On the front of a laboratory instrument one small panel groups the power switch and two indicator lamps.

Requirements:
- It lies in a recess 66 x 38 mm with 3.5 mm corners, 2 mm deep, and is glued to the ledge round it. The window behind the ledge is 57 x 29 mm, and everything that passes through must fit it.
- Round rocker switch: body 20 mm, bezel 23 mm, barbs that snap behind a 1.5 mm panel and stand out 0.5 mm. A rib 2 mm wide on its left side stands out 0.7 mm and stops it from turning.
- Two lamps: body 8 mm, bezel 10.5 mm, same barbs.
- A firm press of 20 N mustn't shift it.
- Wiped with ethanol; 100 a year.

The snap-in parts want a 1.5 mm panel, and the recess is 2 deep, so 1.5 mm aluminium sheet suits both and sits just below the surface. I laser the outline and holes in one go, then tumble and paint it. At 65 x 37 mm it has 0.5 mm of air all round and rests on 4 mm of ledge.

The window decides the layout. The switch goes 17 mm left of the middle; its rib then ends at 27.7, inside the window's 28.5. The lamps follow at 4 and 20 mm to the right, with about 4 mm between the nearest bezels.

All three lie on a line 3 mm below the middle. The barbs still clear the window's lower edge by 1 mm, and a 10 mm strip stays free above the switch.

Holes are 0.2 mm over the bodies. A notch 1.8 x 2.2 at the left of the large hole takes the rib.

The model, in CadQuery:

```python
"""Switch plate."""

import cadquery as cq

SWITCH_W = 65
SWITCH_H = 37
SWITCH_T = 1.5
ROCKER, ROCKER_D, ROCKER_KEY, LAMPS, LAMP_D = (-17, -3), 20, (1.8, 2.2), [(4, -3), (20, -3)], 8

plate = (
    cq.Workplane("XY")
    .box(SWITCH_W, SWITCH_H, SWITCH_T, centered=(True, True, False))
    .edges("|Z")
    .fillet(3)
    .faces(">Z")
    .workplane(origin=(0, 0, SWITCH_T))
    .pushPoints([ROCKER])
    .hole(ROCKER_D + 0.2)
    .pushPoints(LAMPS)
    .hole(LAMP_D + 0.2)
    .pushPoints([(ROCKER[0] - ROCKER_D / 2, ROCKER[1])])  # for the switch's rib
    .rect(*ROCKER_KEY)
    .cutThruAll()
)

result = plate
```
